This axle carries two wheels of a pellet mill that is pushed over concrete and then runs chocked in one place.

It lies across a steel frame that measures 295 mm over its side walls. The walls are 4 mm thick, and their lower edges have round Ø16 seats, 2 mm deep. A plastic wheel with a Ø16.3 bore turns on each end. Measured outward from the wall, the floor's load acts at 27 mm and the wheel's hub ends at 45 mm. The wheels must come off with hand tools.

The filled machine weighs about 220 kg on four wheels, or 540 N each. While the engine runs, shaking adds up to 1.4 kN a wheel by estimate, still to be tested. Count on 1.9 kN. The crate is 500 mm wide inside. We build 1,000 machines a year with two axles each.

Bending just outside the frame's wall decides this part. With 1,940 N at 27 mm, the moment is 52 N m. A Ø16 bar has a section modulus of π × 16³ / 32 = 402 mm³, so it sees 130 N/mm², against a yield of 235 for S235. How it stands up to long shaking is to be tested.

One bar runs through from wheel to wheel, 407 mm long. The moments of the two wheels then meet in the bar, and the 4 mm walls need not hold them as they would with stub axles. It is welded into its seats.

I cut it from bright bar, which is true enough for the wheels' bores without work on the lathe. A 1 mm chamfer at each end leads the wheel on. Ø3.2 cross holes, 47 mm outside the walls, take split pins, which stand at least 0.4 mm clear of the hub and come out with pliers.

CAD program (OpenSCAD, mm):

```openscad
// Axle.

$fn = 96;

BASE_W = 295;
WHEEL_PIN = 3.2;
AXLE_D = 16;
AXLE_OUT = 56;
AXLE_PIN = 47;
MIDDLE = BASE_W / 2;
CHAMFER = 1;

// A round bar with chamfered ends, centred on the origin.
module chamfered_bar(d, length, c) {
    r = d / 2;
    h = length / 2;
    rotate_extrude()
        polygon([
            [0, -h], [r - c, -h], [r, -h + c],
            [r, h - c], [r - c, h], [0, h]
        ]);
}

difference() {
    chamfered_bar(AXLE_D, BASE_W + 2 * AXLE_OUT, CHAMFER);
    for (z = [-MIDDLE - AXLE_PIN, MIDDLE + AXLE_PIN])
        translate([0, 0, z])
            rotate([0, 90, 0])
                cylinder(d = WHEEL_PIN, h = 2 * AXLE_D, center = true);
}
```
